A gas spring helps lift a robot's arm. Each of its ends swings on a pin that stands out from a cast boss; both pins are alike, so we need 3,000 a year.

Zero is the boss's machined face. It has a Ø50 hole, 15 mm deep, and six M10 threads on Ø94; the smaller boss is Ø138. The spring's end turns on a roller bearing 50 × 80 × 40 whose middle lies 62 mm out. The end's housing starts 22 mm out and has a Ø68 bore inboard of the bearing. The bearing's inner ring must be clamped endways from outside by a 9 mm washer.

The spring pushes with up to 43 kN square to the pin, and its direction swings as the arm moves, three shifts a day. Splashes reach it.

The pin is a cantilever under 43 kN, so its root matters most. I turn it in one piece from 42CrMo4 bar, bought heat-treated, with a flange of Ø124 × 20.

- Between flange and bearing it is Ø60, which passes the housing's Ø68 bore and gives the ring a shoulder. Stress at the flange: 43,000 × 42 / 21,200 mm³ = 85 MPa.
- At the journal's root, Ø49.4 in its undercut, it is 43,000 × 20 / 11,840 = 73 MPa.
- The journal ends 0.5 mm inside the bearing, so washer and M12 screw clamp the ring and not the pin.

Both stresses are nominal. A sharp corner would more than triple the flange's, to over 250 MPa, and a swinging load starts cracks there. So the flange's root has a radius of 3 mm, which clears the housing, and the journal's root a smooth undercut of 1 mm radius, 0.3 mm deep. The undercut also goes 0.08 mm into the shoulder, because its radius would otherwise touch the ring's corner and keep the ring off its seat. The peaks are about 2.1 × 85 = 180 MPa and 2.3 × 73 = 170 MPa.

A 14 mm spigot centres the pin in the boss. The six M10 heads are sunk 11 mm into the flange, because the housing swings only 2 mm in front of it. Tilting about the flange's edge puts about 10 kN on the most loaded screw.

CAD program (CadQuery, mm):

```python
"""Pivot pin."""

import math
import cadquery as cq

FIT = 0.04  # off a pilot or a sliding seat
TIGHT = 0.02  # on a pressed seat
POINT = 0.3  # a drill's point, in diameters
PITCH = {12: 1.75}
TAP_DRILL = {12: 10.2}
CLEARANCE = {10: 11}
COUNTERBORE = {10: 18}

BEARING_D, BEARING_W = 50, 40  # double row roller bearing NNF5010
PIVOT_Y = -88
SPRING_Y = -150
PIN_FLANGE, PIN_SPIGOT, PIN_COLLAR = (124, 20), (50, 14), 60
PIN_END = PIVOT_Y - SPRING_Y + BEARING_W / 2
CHAMFER = 0.8

FLANGE_ROOT_R, UNDERCUT_R, UNDERCUT = 3, 1, (0.3, 0.2)  # the undercut's depth in the journal, and that of its corner in the shoulder before rounding; rounded, it is 0.08 deep there and clears the corner of the bearing's ring
JOURNAL_R, SHOULDER_Z = (BEARING_D + TIGHT / 2) / 2, PIN_END - BEARING_W  # k5

spigot_r = (PIN_SPIGOT[0] - FIT) / 2
flange_r, flange_t = PIN_FLANGE[0] / 2, PIN_FLANGE[1]
collar_r = PIN_COLLAR / 2
undercut_r = JOURNAL_R - UNDERCUT[0]
top = PIN_END - 0.5

PIVOT_PIN = [
    (0, -PIN_SPIGOT[1]),
    (spigot_r - CHAMFER, -PIN_SPIGOT[1]),
    (spigot_r, -PIN_SPIGOT[1] + CHAMFER),
    (spigot_r, 0),
    (flange_r - CHAMFER, 0),
    (flange_r, CHAMFER),
    (flange_r, flange_t - CHAMFER),
    (flange_r - CHAMFER, flange_t),
    (collar_r, flange_t),
    (collar_r, SHOULDER_Z - CHAMFER),
    (collar_r - CHAMFER, SHOULDER_Z),
    (JOURNAL_R + 1.5, SHOULDER_Z),
    (undercut_r, SHOULDER_Z - UNDERCUT[1]),
    (undercut_r, SHOULDER_Z + 1.6),
    (JOURNAL_R, SHOULDER_Z + 2.7),
    (JOURNAL_R, top - CHAMFER),
    (JOURNAL_R - CHAMFER, top),
    (0, top),
    (0, -PIN_SPIGOT[1]),
]

# the two loaded inner corners are rounded
profile = (
    cq.Sketch()
    .polygon(PIVOT_PIN)
    .vertices(cq.selectors.NearestToPointSelector((collar_r, flange_t, 0)))
    .fillet(FLANGE_ROOT_R)
    .reset()
    .vertices(
        cq.selectors.BoxSelector(
            (undercut_r - 0.1, SHOULDER_Z - 1, -1), (undercut_r + 0.1, SHOULDER_Z + 2, 1)
        )
    )
    .fillet(UNDERCUT_R)
    .reset()
)
pin = cq.Workplane("XZ").placeSketch(profile).revolve(360, (0, 0, 0), (0, 1, 0))

# six M10 cap screws, their heads sunk in the flange
pin = (
    pin.copyWorkplane(cq.Workplane("XY", origin=(0, 0, flange_t)))
    .polarArray(94 / 2, 0, 360, 6)
    .cboreHole(CLEARANCE[10], COUNTERBORE[10], flange_t - 9)
)

# the M12 thread in the pin's end
thread_depth = math.ceil(30 - 9.5 + 1.5 * PITCH[12])
pilot_depth = thread_depth + 2 * PITCH[12]
pilot_r = TAP_DRILL[12] / 2
tapped = (
    cq.Workplane("XZ", origin=(0, 0, top))
    .polyline(
        [
            (0, 0),
            (0, -pilot_depth - POINT * TAP_DRILL[12]),
            (pilot_r, -pilot_depth),
            (pilot_r, -thread_depth),
            (12 / 2, -thread_depth),
            (12 / 2, 0),
        ]
    )
    .close()
    .revolve(360, (0, 0, 0), (0, 1, 0))
)

result = pin.cut(tapped)
```
